Wires run through the middle of a robot's wrist joint, inside a rotor shaft that spins at up to 3,000 rpm. They need a smooth guard that turns with the slow output. The same piece takes the output's angle back to an encoder at the rear.

Distances are from the inner face of the output flange, positive to the rear:
- Flange: a 16 mm bore through its 6 mm web, from -6 to 0.
- Rotor shaft: 21 mm bore.
- Rear ball bearing: bore 17 mm, from 132 to 136.
- Encoder ring: bore 17 mm, from 136 to 150, held by an M3 set screw.
- Circuit board: from 156, with a 14 mm hole for the wires.

Two wires of 2.5 mm and a cable of 2.6 mm pass through. The load is only bearing friction. Bearing and flange are fixed in different parts, so allow for length errors. We build 400 a year.

Inside a spinning 21 mm bore, an 18 mm tube leaves 1.5 mm all round. With a 2 mm wall it has a 14 mm bore, which matches the board's hole and takes the three leads with room. It starts as drawn tube of aluminium 6061-T6, and only the two ends are turned.

The front end is turned to 16.04 mm over 6 mm. It is pressed into the flange with 0.04 mm of interference until the 18 mm shoulder stops it. That friction is enough, since only the bearing's drag has to be carried.

The rear end is 16.98 mm, so bearing and encoder ring slide on. This journal starts at 131.5 mm, 0.5 before the bearing, and takes up length errors. The tube ends at 150 mm, flush with the encoder ring and 6 mm short of the board.

The wires rub on both ends of the bore as they twist with the joint, and a sharp edge there would wear through their insulation. So both edges are rounded to a smooth 0.5 mm radius. The end walls, 1.02 mm at the front and 1.49 mm at the rear, have room for it: beside the 0.3 mm chamfer outside, 0.22 and 0.69 mm of flat face remain.

The part in build123d (millimetres):

```python
"""Small cable tube."""

from collections import defaultdict, namedtuple
from build123d import *

PRESS = 0.04  # a pressed piece is so much larger than its seat
BEARING_FIT, BEARING_FLOAT = 0.02, 0.5  # the journal is so much smaller than the bearing's bore, and starts so far before the bearing
MOUTH_R = 0.5  # smooth radius on both ends of the bore, where the wires rub
JOINT_SIZES = dict(
    name=("Large", "Medium", "Small"),
    neck=(180, 150, 94),  # diameter of the output end and of the side port
    lobe=(94, 82, 54),  # radius of the lobe opposite the port
    lobe_x=(36, 36, 22),
    step=(46, 38, 25),  # where the lobe begins
    port_z=(135, 112, 90),
    port_l=(112, 105, 86),
    rim_high=(238, 210, 143),  # the cap's seam: level over the port, falling to the lobe's tip
    rim_low=(174, 162, 104),
    knee=(20, 16, 10),
    top=(286, 272, 188),
    crown=(30, 26, 13),
    disc=(85, 0, 0),  # raised disc on the cap
    wall=(6, 5, 4.5),
    spigot=(164, 136, 84),  # coupling
    spigot_l=(26, 22, 16),
    spigot_bore=(132, 110, 64),
    band=(19, 16, 13),
    band_t=(1.5, 1.5, 1),
    radial=((6, 20, 10), (5, 16, 10), (4, 12, 8)),  # thread, length, count
    web=(10, 9, 6),  # of the output flange
    gear_d=(170, 142, 90),  # hollow strain wave unit of size 40, 32 or 20
    gear_body=(140, 115, 72),
    gear_front=(4, 4, 3),
    gear_flange=(16, 14, 11),
    gear_seat=(30, 25, 19),
    gear_rear=(70, 58, 44),
    gear_pcd=(158, 132, 83),
    gear_screws=((6, 30, 12), (5, 25, 12), (3, 18, 12)),
    out_d=(118, 97, 58),
    out_pcd=(88, 72, 44),
    out_screws=((8, 20, 16), (6, 16, 16), (4, 12, 12)),
    in_shaft=(55, 44, 26),
    in_bore=(46, 36, 21),
    in_d=(64, 54, 34),
    in_end=(78, 66, 50),
    in_pcd=(55, 45, 27.5),
    in_screws=((4, 12, 6), (4, 12, 6), (3, 8, 6)),  # their tips stay inside the input flange, clear of the gear's case
    case_t=(6, 5, 4),  # motor case
    case_d=(146, 121, 77),
    case_rear_d=(124, 110, 76),
    shelf=(58, 49, 37),  # end of the ring that the gear's screws enter
    stator_d=(115, 100, 70),  # frameless motor
    stator_bore=(87, 75, 52),
    stack_z=(92, 80, 61),
    stack=(25, 25, 18),
    winding=(6.5, 6, 5),
    rotor_bore=(72, 62, 42),
    bearing=((70, 90, 10), (60, 78, 10), (40, 52, 7)),  # 6814, 6812, 6808
    bearing_z=(132, 120, 90),
    brake_d=(116, 116, 70),
    brake_l=(28, 26, 16),
    brake_pilot=(94, 80, 52),  # the motor case's spigot in the brake
    brake_pcd=(102, 88, 60),
    brake_screws=((4, 35, 3), (4, 35, 3), (3, 25, 3)),
    hub=((78, 6), (68, 6), (46, 1)),  # the brake hub's diameter, and its length behind the brake
    flats=(66, 56, 36.5),  # across the two flats by which the shaft drives that hub
    ring=((82, 5), (82, 5), (48, 4)),  # rotor encoder
    out_ring=(50, 50, 28),  # output encoder
    collar=((5, 8), (5, 8), (4, 6)),  # wall and length of an encoder ring's collar
    reader=((12, 24, 12, 3), (12, 24, 12, 3), (8, 16, 9, 2)),  # depth, width, height, thread and peg
    carrier=((121, 5), (121, 5), (75, 5)),
    tube=((32, 3), (32, 3), (18, 2)),  # cable tube
    tube_bearing=((30, 37, 4), (30, 37, 4), (17, 23, 4)),  # 6706, 6703
    zero_z=(40, 33.5, 31),  # mastering hole under the side port
    pillar_pcd=(100, 100, 62),
    pillar_m=(4, 4, 3),
    pillars=((25, 25, 30), (25, 25, 30), (15, 20, 20)),  # under the carrier, the board and the cap
    board=((124, 24), (124, 24), (74, 14)),  # diameter and cable hole
    lead=(6, 6, 3.5),  # motor lead's diameter
    wire=(4.5, 4.5, 2.5),  # 48 V wires of 6 and 1.5 mm2
    signal=(2.5, 2.5, 1.8),  # brake and encoder leads
    lanes=((3.6, 3), (3.6, 3), (1.5, 2.8)),  # where the wires lie in the cable tube
    plug_pcd=(70, 70, 39),  # of the board's power and bus plugs
    motor_pcd=(92, 92, 56),
    signal_pcd=(104, 104, 59),
    plug_h=(16, 16, 10),
    wire_pcd=(140, 133, 80.6),  # the wires pass the board's edge here
)
JointSize = namedtuple("JointSize", JOINT_SIZES)
LARGE, MEDIUM, SMALL = (JointSize(*column) for column in zip(*JOINT_SIZES.values()))
BOARD_T = 1.6
UP = (Align.CENTER, Align.CENTER, Align.MIN)
CUT = Mode.SUBTRACT


def outline(points, plane=Plane.XY):
    """A closed polygon; a third number rounds that corner."""
    with BuildSketch(plane) as sketch:
        with BuildLine():
            Polyline(*[p[:2] for p in points], close=True)
        make_face()
        for x, y, radius in (p for p in points if len(p) > 2):
            fillet(sketch.vertices().sort_by_distance((x, y, 0))[0], radius)
    return sketch.sketch


def half_section(points):
    """(diameter, z) corners of a turned piece; a third number chamfers that corner."""
    corners = [Vector(p[0] / 2, p[1]) for p in points]
    section = []
    for k, (p, corner) in enumerate(zip(points, corners)):
        neighbours = corners[k - 1], corners[(k + 1) % len(corners)]
        section += [corner + (n - corner).normalized() * p[2] for n in neighbours] if len(p) > 2 else [corner]
    return [(p.X, p.Y) for p in section]


def spin(points, mode=Mode.ADD):
    revolve(outline(half_section(points), Plane.XZ), Axis.Z, mode=mode)


def drill(bores):
    alike = defaultdict(list)
    for bore in bores:
        alike[bore[2:]].append(Plane(bore.at, z_dir=bore.way).location)
    for (d, depth, thread, thread_depth, sink, _), places in alike.items():
        with Locations(*places):
            if depth > thread_depth:
                Cylinder(d / 2, depth, align=UP, mode=CUT)
            if thread:
                Cylinder(thread / 2, thread_depth, align=UP, mode=CUT)
            if sink:
                Cone(sink / 2, d / 4, sink / 2 - d / 4, align=UP, mode=CUT)


def turned(points, bores=()):
    with BuildPart() as piece:
        spin(points)
        drill(bores)
    return piece.part


def stack_levels(j):
    """Where the motor case ends, the brake ends, and the carrier, the board and the cap's bosses lie."""
    case_end = j.bearing_z + j.bearing[2] + 3
    brake_end = case_end + j.brake_l
    carrier = brake_end + j.pillars[0]
    board = carrier + j.carrier[1] + j.pillars[1]
    return case_end, brake_end, carrier, board, board + BOARD_T + j.pillars[2]


def out_ring_z(j):
    return stack_levels(j)[2] + j.carrier[1] + 4


def tube_bearing_z(j):
    return stack_levels(j)[2] + j.carrier[1] - j.tube_bearing[2]


def cable_tube_profile(j):
    """Pressed into the output flange up to its shoulder; its tail runs in the carrier's bearing and bears the output encoder's ring."""
    (d, wall), shoulder, end = j.tube, tube_bearing_z(j), out_ring_z(j) + j.ring[1] + j.collar[1]
    seat, journal = d - 2 + PRESS, j.tube_bearing[0] - BEARING_FIT
    return [(d - 2 * wall, -j.web), (seat, -j.web, 0.3), (seat, 0), (d, 0), (d, shoulder - BEARING_FLOAT), (journal, shoulder - BEARING_FLOAT), (journal, end, 0.3), (d - 2 * wall, end)]


def cable_tube(j):
    """The wires twist with the joint, so both mouths of the bore are rounded."""
    with BuildPart() as tube:
        add(turned(cable_tube_profile(j)))
        fillet(tube.edges().filter_by(GeomType.CIRCLE).group_by(SortBy.RADIUS)[0], MOUTH_R)
    return tube.part


j = SMALL

result = cable_tube(j)
```
